Between a palletizing robot's tool face and its gripper there must be 160 mm of free height for hoses. Design the link that spans it, 200 a year. Above is an ISO 9409-1-50-4-M6 face: four M6 threads on Ø50, a Ø31.5 recess 6 deep, and a 6 mm pin at 25 mm radius. Below is a 10 mm plate, held by four M6 screws on Ø70 that come up through it. The link carries a 7 kg gripper and a 30 kg carton whose centre hangs up to 480 mm under the tool face, and swings them at 5 m/s² to and fro, ten times a minute for years.

The swing bends the link hardest near its top: 30 × 5 × 0.465 m, and a little for the gripper, is about 76 N m. A solid Ø32 waist has a section modulus of 3,217 mm³, so it sees 24 MPa. The load reverses at every carton, so I turn waist and both discs from one bar of 6061-T6. There is no weld or thread in the bent section, and a 4 mm blend runs into each disc.

The top disc is Ø66 × 9 with a 4 mm spigot that centres it in the recess; the pin only sets the angle. The blend ends at 20 mm radius, just where the M6 heads begin.

Those heads face down, so the lower disc, Ø86, has four Ø11 holes in line with them for a long key. Its own M6 threads lie between these, turned by 45°.

The part in FreeCAD (millimetres):

```python
"""Stem. Turned from one bar, with blends at both discs: the carton's swing bends it to and fro."""

import math
import FreeCAD as App
import Part
from FreeCAD import Vector

CLEAR = {3: 3.4, 4: 4.5, 5: 5.5, 6: 6.6, 8: 9, 10: 11, 12: 13.5, 16: 17.5}
FIT = 0.04
TOOL_PCD = 50
TOOL_PILOT = 31.5
STEM_D, STEM_BLEND, STEM_L, STEM_DISC, STEM_HEAD_D, STEM_FOOT_D, STEM_PCD, STEM_PILOT = 32, 4, 160, 9, 66, 86, 70, 4


def polar(r, angle, z=0):
    return r * math.cos(math.radians(angle)), r * math.sin(math.radians(angle)), z


def spaced(n, shift=0):
    return [360 * (k + shift) / n for k in range(n)]


def half_section(*corners):
    """Half of a turned piece, from (diameter, z) or (diameter, z, chamfer)."""
    points, outline = [Vector(c[0] / 2, 0, c[1]) for c in corners], []
    for k, (corner, at) in enumerate(zip(corners, points)):
        beside = (points[k - 1], points[(k + 1) % len(points)])
        outline += [at + (p - at).normalize() * corner[2] for p in beside] if len(corner) > 2 else [at]
    return Part.Face(Part.makePolygon(outline + outline[:1]))


def bored(d, depth, x, y, z=0):
    return Part.makeCylinder(d / 2, depth, Vector(x, y, z - depth))


TOOL_HOLES = [polar(TOOL_PCD / 2, a)[:2] for a in spaced(4, 0.5)]
STEM_HOLES = [polar(STEM_PCD / 2, a)[:2] for a in spaced(4)]

low = STEM_DISC - STEM_L
section = half_section(
    (0, STEM_PILOT), (TOOL_PILOT - FIT, STEM_PILOT, 0.5), (TOOL_PILOT - FIT, 0), (STEM_HEAD_D, 0, 0.5), (STEM_HEAD_D, -STEM_DISC),
    (STEM_D, -STEM_DISC), (STEM_D, low), (STEM_FOOT_D, low), (STEM_FOOT_D, -STEM_L, 0.5), (0, -STEM_L))
stem = section.revolve(Vector(0, 0, 0), Vector(0, 0, 1), 360)
stem = stem.makeFillet(STEM_BLEND, [e for e in stem.Edges
                                    if isinstance(e.Curve, Part.Circle) and abs(e.Curve.Radius - STEM_D / 2) < 0.01])

holes = [bored(CLEAR[6], STEM_DISC, x, y) for x, y in TOOL_HOLES]
holes.append(bored(6.1, STEM_DISC, TOOL_PCD / 2, 0))
holes += [bored(6, STEM_DISC, x, y, low) for x, y in STEM_HOLES]
holes += [bored(11, STEM_DISC + 1, x, y, low + 1) for x, y in TOOL_HOLES]  # the way to the screws above

result = stem.cut(holes)
Part.show(result)
```
